- The flexing member of a 90:1 strain wave gear; z = 0 at its rear end, sizes in mm.
- Rear ring, fixed: 178 gaps on a 44.4 pitch circle, 0.42 wide there, roots on 45.0; teeth from z = -0.3 to 3.7.
- Front ring, the output: 180 gaps on a 45 pitch circle, 0.42 wide, tips on 44.64, roots on 45.6; teeth from z = 14.3 to 20.3. Flanks of both: straight, 30 degrees.
- Ledges at z = -0.3 and 20.3 bound it. Between the rings, the room outside is 46.4 across.
- Twelve rollers, z = 15.2 to 19.2, run inside on an oval whose outside radius is 20.44 at two opposite crests and 19.84 between them. A 39 carrier turns behind them.
- 1.5 N m rated, 3 peak; 1,200 bends a minute for 500 hours, greased.
- 50 a year; users replace it themselves.

This part has to bend 36 million times, so the wall comes first. It is a plain tube with no floor or flange to concentrate stress, printed in tough resin with its axis upright, so each layer runs round the wall that bends.

The bore is 40.4 mm. That is 0.06 mm a side over the rollers' mean radius, so they bend the sleeve rather than stretch it, and push it out 0.24 mm at the crests. The tips, on 44.76 mm, then reach 0.30 mm into the output's teeth.

Without torque, the sleeve rides on the two crest rollers alone, as their neighbours stand about 0.02 mm clear. That bends it more sharply at the crests than a smooth oval would, by a factor of 4.3 in place of 3. With 1.7 mm under the teeth, bending alone gives 2000 × 0.85 × 4.3 × 0.24/21.05² = 4.0 MPa. Torque and roller pressure come on top, so life needs testing.

The teeth are 0.36 mm thick, which leaves 0.03 mm a flank in the fixed ring. At 20 mm long, the part has 0.6 mm of end play. Both ends have the same lead-ins, so it fits either way round.

The part in CadQuery (millimetres):

```python
"""Flexspline."""

from math import cos, radians, sin, tan
import cadquery as cq

LEAD_IN = 0.5
EDGE_BREAK = 0.3
MODULE = 0.25
OUTPUT_TEETH = 180
FLEX_TEETH = OUTPUT_TEETH - 2  # the fixed ring has as many
WAVE = 0.3  # of the rollers' oval, each way
FLANK_ANGLE = 30
ADDENDUM = 0.18  # the tips pass each other at the short axis
DEDENDUM = 0.3
FLEX_TOOTH = 0.36  # thickness on the pitch circle
FLEX_WALL = 1.7  # under the teeth
FLEX_W = 20
RING_PITCH_R = MODULE * OUTPUT_TEETH / 2
FLEX_PITCH_R = RING_PITCH_R - WAVE  # comes within 0.06 of the output's pitch circle at the wave's crests
FLEX_BORE_R = FLEX_PITCH_R - DEDENDUM - FLEX_WALL


def polar(radius, angle, across=0.0):
    """The point at this radius and angle, moved square to the radius by across."""
    a = radians(angle)
    return radius * cos(a) - across * sin(a), radius * sin(a) + across * cos(a)


def toothing(teeth, pitch_r, width, below, above):
    """Outline of outward teeth, or of a ring's gaps, that are this wide on their pitch circle; the first lies on the x axis."""
    slope = tan(radians(FLANK_ANGLE))
    corners = [(h, side * (width / 2 - h * slope)) for h, side in ((-below, -1), (above, -1), (above, 1), (-below, 1))]
    return [polar(pitch_r + h, 360 * k / teeth, across) for k in range(teeth) for h, across in corners]


# Round, as it is printed. In use the rollers push it out 0.24 at the wave's crests, and so its teeth 0.3 deep
# into the output's; at the short axis it follows them inward, and the tips clear.
tip_r = FLEX_PITCH_R + ADDENDUM
blank_r = tip_r + EDGE_BREAK
teeth = (
    cq.Workplane("XY")
    .polyline(toothing(FLEX_TEETH, FLEX_PITCH_R, FLEX_TOOTH, DEDENDUM, ADDENDUM))
    .close()
    .extrude(FLEX_W)
)
# Both ends are alike: a lead-in for the rollers, and one for the rings' teeth
flexspline = (
    cq.Workplane("XZ")
    .polyline([
        (FLEX_BORE_R + LEAD_IN, 0),
        (blank_r - 2 * EDGE_BREAK, 0),
        (blank_r, 2 * EDGE_BREAK),
        (blank_r, FLEX_W - 2 * EDGE_BREAK),
        (blank_r - 2 * EDGE_BREAK, FLEX_W),
        (FLEX_BORE_R + LEAD_IN, FLEX_W),
        (FLEX_BORE_R, FLEX_W - LEAD_IN),
        (FLEX_BORE_R, LEAD_IN),
    ])
    .close()
    .revolve(360, (0, 0, 0), (0, 1, 0))
    .intersect(teeth)
)

result = flexspline
```
